A rubber track turns round an idler wheel 180 mm in diameter, made of two equal halves on one hub. You design the half. Measure from the wheel's middle plane. The hub offers a seat 53.8 mm in diameter, ending at a shoulder 6 mm out; the joint has to be made from the middle, between the halves. The track has two rows of guide horns, 20 mm high, whose outer sides lie 25.5 mm out at the tread; they pass between the halves. Fixed side plates stand 75 mm out. The track pulls up to 4 kN on the wheel, shared by both halves, and the load goes round as the wheel turns. Mud and stones get in. We use 480 halves a year.

Each half is a round shell, spun from 2.5 mm S355 over a simple former, which suits 480 a year better than a press tool.

The tread runs from 29 to 71 mm out. That leaves 3.5 mm beside the horns and 4 mm before the side plate. It opens outward, so mud can leave. The corner facing the horns is rounded to 7.5 mm outside, which guides them back in.

The tread's middle is 50 mm out but the hub's shoulder is at 6 mm. A flat web would carry that overhung load in bending at its weld. So the web drops to the shoulder as a cone between radii of 44 and 32 mm, and takes most of the moment as push and pull in the sheet. The cone lies well inside the horns' tips, at a radius of 70 mm.

The 54 mm hole slips over the seat. Fatigue at the weld is still to be tested.

The model, in CadQuery:

```python
"""Idler cup. Its foot stands on z = 0, which is the hub's shoulder, 6 mm out from the wheel's middle plane; z points outward."""

import math
import cadquery as cq

IDLER_R = 90
CUP_T, CUP_BEND, CUP_IN, CUP_OUT, CUP_HOLE = 2.5, 5, 29, 71, 54
CUP_FOOT, CUP_CONE = 6, (32, 44)  # from the wheel's middle to the weld, and the cone's two radii


def cup_line(radius, deep):
    """The (radius, z) corners of a cup, that deep under its outer face: foot, cone, web and tread."""
    rise = CUP_IN - CUP_FOOT
    shift = deep * math.tan(math.atan2(rise, CUP_CONE[1] - CUP_CONE[0]) / 2)
    return [
        (CUP_HOLE / 2, deep),
        (CUP_CONE[0] - shift, deep),
        (CUP_CONE[1] - shift, rise + deep),
        (radius - deep, rise + deep),
        (radius - deep, CUP_OUT - CUP_FOOT),
    ]


def rings(*corners):
    """Picks the round edges that run through these (radius, z) corners."""
    return lambda e: e.geomType() == "CIRCLE" and any(
        math.hypot(e.radius() - r, e.Center().z - z) < 1e-3 for r, z in corners
    )


radius = IDLER_R

outside, inside = cup_line(radius, 0), cup_line(radius, CUP_T)
shell = (
    cq.Workplane("XZ")
    .polyline(outside + inside[::-1])
    .close()
    .revolve(360, (0, 0, 0), (0, 1, 0))
)

# each bend has CUP_BEND on its hollow side and the sheet's thickness more on the other
shell = shell.edges().filter(rings(outside[1], inside[2], outside[3])).fillet(CUP_BEND + CUP_T)
shell = shell.edges().filter(rings(inside[1], outside[2], inside[3])).fillet(CUP_BEND)

result = shell
```
